Operators fix samples by hand on a flat metal table under a microscope probe. This is the spring of the clip, and two are used at a time.

Datum: the axis of the clip's M3 screw, on the table top. A block 10 mm wide clamps the spring from 15 mm behind the screw to 7 mm in front. With the screw loosened, the clip swivels.

It must hold samples in two ways:

- Small pieces, about 0.5 mm thick, are pressed down from above.
- A whole wafer, 100 mm across and 0.525 mm thick, is pushed at its rim against two pins. Its centre is 62 mm from the screw. Nothing may stand above the wafer's face where the spring touches it.

The body of the lowered probe passes 9 mm above the table. Its tip reaches down to the sample. Clean room air, 19 to 21 °C. Make 20 a year.

One strip does both jobs, because its foot is thinner than the wafer. It is 301 spring steel, 0.3 mm thick and 6 mm wide, laser-cut and bent. Lying on the table, it touches the rim 0.2 mm below the wafer's face.

The flat foot runs from 25 to 41 mm from the screw. When the strip's edge lies against the rim, its middle line is 53 mm from the wafer's centre, so it touches at √(62² - 53²) = 32 mm, near the middle of the foot.

An arch between block and foot is overbent in the shop, so that the foot presses on the table. The model shows the strip clamped. Free, the arch's top is bent 3° further, which puts the foot's far end 24.5 x sin 3° = 1.3 mm below the heel. Lifting the foot by 0.525 mm adds about 3 x 190,000 x 0.0135 x 0.525 / 18³ = 0.7 N, enough for a small piece.

The end rises at 15° as a tab for the finger. Its end is about 5 mm high and passes under the probe's body. The probe's tip would strike the strip, so it must be kept clear of a clip that holds a small piece. Bends have 2 mm inner radius, and the screw hole is 3.4 mm.

Square corners and sharp edges in 0.3 mm steel can cut the finger that lifts the tab. So the tab's corners are rounded to 2 mm, which leaves 2 mm of its end straight, and all edges of the strip are deburred.

The model, in CadQuery:

```python
"""Clip leaf."""

from math import cos, radians, sin, tan
import cadquery as cq

CLEAR = {2.5: 2.9, 3: 3.4, 4: 4.5, 5: 5.5, 6: 6.6, 12: 14}
CLIP_BLOCK = (22, 10, 6)
CLIP_NOSE = 7
LEAF_W = 6
LEAF_T = 0.3
LEAF_R = 2
LEAF_ANGLE = 15
LEAF_ARCH, LEAF_FOOT, LEAF_END = 8, (25, 41), 58  # from the screw
LEAF_CORNER = 2  # radius at the tab's end


def leaf_line():
    """Middle line of a sample clip: a flat heel, an arch, a flat foot on the table and a tab to lift it by."""
    slope, z = tan(radians(LEAF_ANGLE)), LEAF_T / 2
    rise = (LEAF_FOOT[0] - LEAF_ARCH) / 2
    return [(CLIP_NOSE - CLIP_BLOCK[0], z), (LEAF_ARCH, z), (LEAF_ARCH + rise, z + rise * slope),
            (LEAF_FOOT[0], z), (LEAF_FOOT[1], z), (LEAF_END, z + (LEAF_END - LEAF_FOOT[1]) * slope)]


def leaf_side(t):
    """Sharp-cornered line at a distance t above the middle line."""
    a = radians(LEAF_ANGLE)
    miter = t * tan(a / 2)
    shifts = [(0, t), (-miter, t), (0, t / cos(a)), (miter, t), (-miter, t), (-t * sin(a), t * cos(a))]
    return [(x + dx, z + dz) for (x, z), (dx, dz) in zip(leaf_line(), shifts)]


lower, upper = leaf_side(-LEAF_T / 2), leaf_side(LEAF_T / 2)
leaf = cq.Workplane("XZ").polyline(lower + upper[::-1]).close().extrude(LEAF_W / 2, both=True)

# the arch's top bends down, the other corners bend up
for i in range(1, 5):
    radii = (LEAF_R, LEAF_R + LEAF_T) if i == 2 else (LEAF_R + LEAF_T, LEAF_R)
    for (x, z), r in zip((lower[i], upper[i]), radii):
        leaf = leaf.edges(cq.selectors.NearestToPointSelector((x, 0, z))).fillet(r)

# a finger lifts the tab, so its corners are rounded; all edges are deburred
x, z = leaf_line()[-1]
for y in (-LEAF_W / 2, LEAF_W / 2):
    leaf = leaf.edges(cq.selectors.NearestToPointSelector((x, y, z))).fillet(LEAF_CORNER)

result = leaf.cut(cq.Workplane("XY").circle(CLEAR[3] / 2).extrude(LEAF_T))
```
